The turtle's shell is a half ring on each side, and another model needs a full ring as a wheel, 91 mm across. We want one piece for all of it: two make an arch, four a wheel, 800,000 a year. Children join them by hand.

All pins sit on a radius of 42 mm. In the front half of an arch, a body pin stands at the middle and a cross rod 35° toward the free end. In the rear half, a rod stands at the middle. The piece is turned over for the other side of the robot.

Measured from the arch's inner face, the body pin has a 3.1 mm shank and a 3.8 mm shoulder that seats at 1.9. The rods have split 3.1 mm ends that reach 3.9 deep, with barbs 3.8 mm across that catch at 1.9.

A finger on the tail puts 5 N on each rear half, at its rod.

One piece for arch and wheel has to be a quarter ring whose two ends fit each other. I build it from two layers, each 2.4 mm thick, turned 10° against one another. Each end then overlaps its neighbour by about 7 mm, and the joint is no thicker than the rest.

One end carries a 3.0 mm peg with crush ribs, the other a 3.2 mm hole, so a child presses them together flat. The butting ends keep the joint from folding. It remains the weak place under the 5 N, and is to be tested.

Holes lie at the middle and at 35° to both sides, because the piece is turned over on the far side of the robot; two more lie at 15°. Each is 3.2 mm for the first 1.9 mm and 4.0 mm beyond, which seats the pin's shoulder and gives the barbs their catch.

It is moulded in ABS, parted between the layers, with pockets 3.2 mm deep to thin the rim. Inside runs a row of 11 teeth.

CAD program (CadQuery, mm):

```python
"""Arch segment. A quarter of the kit's wheel ring. Its middle lies on +x, and z points outward from the toothed face."""

from math import cos, radians, sin, tan
import cadquery as cq

HOLE = 3.2                  # the kit's standard hole
PLAY = 0.2                  # running fits
SLIP = 0.1                  # pegs and tabs that a barb holds
RIB_GRIP = 0.1              # push fits: the peg is clear of its hole, and only knife-edged ribs stand into it
RIB_LAND = 0.1
RIB_HEIGHT = 0.15
RIB_RAMP = 0.4
THREE_RIBS = (90, 210, 330)
LEAD = 0.3                  # lead-in chamfer
DRAFT = 1.0
THICK = 4.8                 # beams, arches, discs and legs
BARB_ROOM = 4.0             # counterbore for a barb or a pin's head
BEAM_END_T = 1.9
ARCH_R, ARCH_INNER_R, ARCH_HOLE_R, ARCH_ROOT_R, ARCH_TIP_R = 45.5, 35.0, 42.0, 38.0, 36.0
ARCH_LAP, ARCH_HOLES, ARCH_TEETH, ARCH_TOOTH = 5, (-35, -15, 0, 15, 35), 11, (3.6, 1.2)
ARCH_POCKET_R, ARCH_POCKETS, ARCH_POCKET_DEPTH = (39.6, 44.3), ((4.1, 10.9), (19.1, 30.9)), 3.2
ARCH_LAP_POCKET, ARCH_GROOVE_R, ARCH_GROOVE, ARCH_GROOVE_DEPTH = (-48.3, -39.2), (36.2, 38.4), (-48.2, 38.2), 1.3
ARCH_RIBS, ARCH_RIB = 7, (1.0, 0.8, 1.0)     # in the groove: reach, thickness and height


def polar(r, angle):
    return r * cos(radians(angle)), r * sin(radians(angle))


def sector(z, r0, r1, a0, a1):
    """Part of a ring, drawn at height z."""
    middle = (a0 + a1) / 2
    return (
        cq.Workplane("XY", origin=(0, 0, z))
        .moveTo(*polar(r1, a0))
        .threePointArc(polar(r1, middle), polar(r1, a1))
        .lineTo(*polar(r0, a1))
        .threePointArc(polar(r0, middle), polar(r0, a0))
        .close()
    )


def turned(*points):
    """A body of revolution about z, from its (radius, z) corners."""
    return cq.Workplane("XZ").polyline(points).close().revolve(360, (0, 0, 0), (0, 1, 0))


def pocket(a0, a1):
    """What a drafted pocket takes away, narrowing from the upper face down."""
    (r0, r1), floor = ARCH_POCKET_R, THICK - ARCH_POCKET_DEPTH
    lean = ARCH_POCKET_DEPTH * tan(radians(DRAFT))
    ring = turned((r0, THICK), (r1, THICK), (r1 - lean, floor), (r0 + lean, floor))
    wedge = (
        cq.Workplane("XY", origin=(0, 0, THICK))
        .polyline([polar(30, a0), polar(60, a0), polar(60, a1), polar(30, a1)])
        .close()
        .extrude(-THICK, taper=DRAFT)
    )
    return ring.intersect(wedge)


def peg(d, root, length):
    """A peg that hangs down from height root, with a lead-in at its tip."""
    r, tip = d / 2, root - length
    return turned((0, root), (r, root), (r, tip + LEAD), (r - LEAD, tip), (0, tip))


def ribbed_peg(hole, root, length, ribbed):
    """A peg that hangs down from height root, clear of its hole, with crush ribs from the root."""
    r, start = (hole + RIB_GRIP) / 2, root - ribbed
    apex, foot = r + RIB_LAND / 2, r - RIB_HEIGHT - PLAY
    rib = (
        cq.Workplane("XY", origin=(0, 0, start))
        .polyline([(apex, 0), (foot, apex - foot), (foot, foot - apex)])
        .close()
        .extrude(ribbed)
    )
    # the ribs rise in a ramp from the end that enters first
    envelope = turned((0, start), (r - RIB_HEIGHT - SLIP / 2, start), (r, start + RIB_RAMP), (r, root), (0, root))
    push_fit = peg(hole - PLAY, root, length)
    for angle in THREE_RIBS:
        push_fit = push_fit.union(rib.rotate((0, 0, 0), (0, 0, 1), angle).intersect(envelope))
    return push_fit


t, pitch = THICK / 2, 90 / ARCH_TEETH
base, land = ARCH_TOOTH

segment = sector(0, ARCH_ROOT_R, ARCH_R, ARCH_LAP - 45, ARCH_LAP + 45).extrude(t)
tooth = (
    cq.Workplane("XY")
    .polyline([
        (ARCH_ROOT_R + 0.2, -base / 2), (ARCH_ROOT_R + 0.2, base / 2), (ARCH_TIP_R + 0.4, land / 2 + 0.4), (ARCH_TIP_R, land / 2 - 0.2),
        (ARCH_TIP_R, 0.2 - land / 2), (ARCH_TIP_R + 0.4, -land / 2 - 0.4),
    ])
    .close()
    .extrude(t)
)
for i in range(ARCH_TEETH):
    segment = segment.union(tooth.rotate((0, 0, 0), (0, 0, 1), ARCH_LAP - 45 + (i + 0.5) * pitch))
segment = segment.union(sector(t, ARCH_INNER_R, ARCH_R, -ARCH_LAP - 45, 45 - ARCH_LAP).extrude(t))

# the long rims of the lower and upper faces
segment = (
    segment.edges("%CIRCLE")
    .filter(lambda e: e.Length() > ARCH_INNER_R and abs(e.Center().z - t) > t - 0.01)
    .chamfer(0.5)
)

for a0, a1 in ARCH_POCKETS:
    segment = segment.cut(pocket(a0, a1)).cut(pocket(-a1, -a0))
segment = segment.cut(sector(THICK, *ARCH_POCKET_R, *ARCH_LAP_POCKET).extrude(-ARCH_GROOVE_DEPTH))
segment = segment.cut(sector(THICK, *ARCH_GROOVE_R, *ARCH_GROOVE).extrude(-ARCH_GROOVE_DEPTH))

step, (reach, thick, high) = (ARCH_GROOVE[1] - ARCH_GROOVE[0]) / (ARCH_RIBS + 1), ARCH_RIB
segment = segment.union(
    cq.Workplane("XY", origin=(0, 0, THICK - ARCH_GROOVE_DEPTH))
    .polarArray(ARCH_GROOVE_R[1], ARCH_GROOVE[0] + step, step, ARCH_RIBS, fill=False)
    .rect(2 * reach, thick)
    .extrude(high)
)

r = HOLE / 2
bore = turned(
    (0, 0), (r + LEAD, 0), (r, LEAD), (r, BEAM_END_T),
    (BARB_ROOM / 2, BEAM_END_T), ((BARB_ROOM + SLIP) / 2, THICK), (0, THICK),
)
for a in ARCH_HOLES:
    segment = segment.cut(bore.translate((*polar(ARCH_HOLE_R, a), 0)))

lap_bore = turned((0, 0), (r, 0), (r, t - LEAD), (r + LEAD, t), (0, t))
segment = segment.cut(lap_bore.translate((*polar(ARCH_HOLE_R, 45), 0)))

lap_peg = ribbed_peg(HOLE, t, t - PLAY / 2, t - PLAY / 2 - LEAD)
segment = segment.union(lap_peg.translate((*polar(ARCH_HOLE_R, -45), 0)))

result = segment
```
